Two halves of a billing meter's plastic case snap together, and someone could prise them apart to tamper. Needed: a cheap sign on the outside that shows it.
- It bridges the straight seam on one side of the case. Both surfaces fall away from the seam by 0.6°.
- Free flat area: 44 mm along the seam, 25 mm to each side of it.
- The case is 87.5 mm wide and may grow to 88 mm at most, as other devices stand against it.
- It is put on by hand after calibration, and stays on polycarbonate from -25 to +55 °C.
- It must not come off whole.
- Quantity: 50,000 a year.

Only 0.5 mm of width is free, which rules out a clip or a plug and leaves a sticker. It is 0.1 mm polyester film with adhesive, of a void grade: when it is peeled, part of its print stays on the case.

The size is 26.5 x 21 mm. Centred on the seam, it has 10.5 mm of grip on each half, and it stays well inside the free area, so hand placement needs no jig. The surfaces fall away by only 10.5 x tan 0.6° = 0.11 mm at its edges, which thin film follows.

The corners have a 2 mm radius: a sharp corner lifts first and invites a fingernail. The outline is plain, so a steel-rule die cuts it from the roll. How it parts on this plastic, cold and warm, is to be tested.

The part in OpenSCAD (millimetres):

```openscad
// Seal label.

$fn = 96;

LABEL_L = 26.5;
LABEL_H = 21;
LABEL_T = 0.1;
LABEL_R = 2;

module rounded_rectangle(size, r) {
    offset(r = r)
        square([size[0] - 2 * r, size[1] - 2 * r], center = true);
}

linear_extrude(height = LABEL_T)
    rounded_rectangle([LABEL_L, LABEL_H], LABEL_R);
```
